A fog nozzle's outer sleeve slides 25 mm forward along a fixed barrel of 63.4 mm, and this piece closes and guides its rear end. Measured forward from the sleeve's rear edge, the sleeve offers an 89 mm bore 12 mm deep, and behind that a hollow 87 mm across. The barrel carries a PTFE ring, 9.5 mm wide and made for a 64 mm bore, which lies at 28 to 37.5 mm when the sleeve is back and at 3 to 12.5 mm when it is forward; a second ring guides the sleeve 127 mm further ahead. An actuator 80 mm off the axis pushes with up to 600 N. Grit and water reach it, no metal may rub on metal, and 40 are needed a year.

The ring must stay covered over the whole stroke, so the 64 mm bore has to run from 3 to 37.5 mm. It runs straight from 2.5 to 41 mm, in a piece 42 mm long. A wide mouth at the rear and a small chamfer in front help it over the ring.

The off-centre actuator tips the sleeve with 600 × 0.08 = 48 Nm. Over 127 mm that is about 380 N on the ring, or 0.6 MPa on its face, which PTFE bears easily.

Only the first 12 mm sits in the sleeve's 89 mm bore: 10.5 mm at full size, 89.08 mm, which is the press seat, and a 1.5 mm taper that leads it in. Beyond that the outside drops to 72 mm, which leaves a 4 mm wall and saves weight at the moving end.

It is turned from hollow 6061 bar. Bore and press seat come from one chucking, so that they run true to each other. Hard anodising gives the ring a surface that grit doesn't score; the press seat is masked to keep its size.

The part in OpenSCAD (millimetres):

```openscad
// Sleeve guide.

$fn = 180;

BARREL_D = 64;

GUIDE_D = 89;
GUIDE_T = 12;
GUIDE_L = 42;
// Half section (radius, z)
GUIDE_PROFILE = [
    [BARREL_D / 2 + 1, 0],
    [GUIDE_D / 2 + 0.04, 0],
    [GUIDE_D / 2 + 0.04, GUIDE_T - 1.5],
    [GUIDE_D / 2 - 0.4, GUIDE_T],
    [BARREL_D / 2 + 4, GUIDE_T],
    [BARREL_D / 2 + 4, GUIDE_L],
    [BARREL_D / 2 + 0.5, GUIDE_L],
    [BARREL_D / 2, GUIDE_L - 1],
    [BARREL_D / 2, 2.5]
];

// closes the sleeve's rear end, and covers the rear wear ring over the whole stroke
module sleeve_guide() {
    rotate_extrude()
        polygon(GUIDE_PROFILE);
}

sleeve_guide();
```
